We need the member that lies under each side of a laser cutter's cabinet and sets it on its leg. 400 a year.

Measure from the middle of its length. The cabinet's 2 mm floor rests on top and the leg's flat head, 60 wide and 800 long, lies underneath, 40 mm lower. Two M8 bolts pass down through floor, skid and leg at 280 either way; round each stands a steel sleeve, 12.7 outside and 40 long, which takes the clamping force. Two cross bearers, 20 wide and 40 high, are welded to the inner side at 290 towards the front and 110 towards the back. Over its 2 mm end caps it must match the cabinet's depth of 990.

Each skid carries 75 kg. When the machine is lifted by a corner, all of that may come on one end. Indoor use, painted with the cabinet.

Each end is 495 − 280 = 215 mm from the nearer bolt, so lifting there bends the skid with at most 750 N × 215 mm = 161 N m, without counting any help from the floor. A 60 x 40 steel tube with 2 mm walls, laid flat, has a section modulus of about 4,100 mm³ at the bolt's holes, which makes 40 MPa. It also matches the leg's width and the 40 mm between floor and leg.

It is S235 tube, sawn to 986 so that two 2 mm caps bring it to 990. Tube welds easily to floor and bearers and needs no tooling.

The only features are two 12.8 mm holes through both walls, 280 either side of the middle, and two vents. The 12.8 mm holes pass the 12.7 mm sleeves with 0.1 to spare, and the sleeves are then welded in. Without them the M8 bolts would draw the 2 mm walls together. The skid is the same end for end, so one part serves both sides. It is powder coated after welding. Without vents the tube would be sealed once the caps and sleeves are welded in, so hot air could blow through the last weld, and trapped moisture could burst a seam in the paint oven. So it has a 6.5 mm hole through its lower wall at 450 either side of the middle, beyond the leg's head, which ends at 400.

The model, in CadQuery:

```python
"""Skid."""

import cadquery as cq

PLATE = 2
STAND_TUBE = (60, 40)
TUBE_WALL = 2
TUBE_CORNER = 3
LEG_BOLT = 280
SKID_HOLE = 12.8
VENT = 6.5
VENT_AT = 450  # beyond the leg's head, which ends at 400
DEPTH = 990
SIDES = (-1, 1)


def box_tube(length, size):
    width, height = size
    bore = (
        cq.Workplane("XY")
        .box(width - 2 * TUBE_WALL, length, height - 2 * TUBE_WALL)
        .edges("|Y")
        .fillet(TUBE_CORNER - TUBE_WALL)
    )
    return cq.Workplane("XY").box(width, length, height).edges("|Y").fillet(TUBE_CORNER).cut(bore)


def make_skid():
    bolt_holes = (
        cq.Workplane("XY")
        .pushPoints([(0, s * LEG_BOLT) for s in SIDES])
        .circle(SKID_HOLE / 2)
        .extrude(STAND_TUBE[1] / 2, both=True)
    )
    vents = (
        cq.Workplane("XY")
        .pushPoints([(0, s * VENT_AT) for s in SIDES])
        .circle(VENT / 2)
        .extrude(-STAND_TUBE[1] / 2)  # lower wall only
    )
    return box_tube(DEPTH - 2 * PLATE, STAND_TUBE).cut(bolt_holes).cut(vents)


result = make_skid()
```
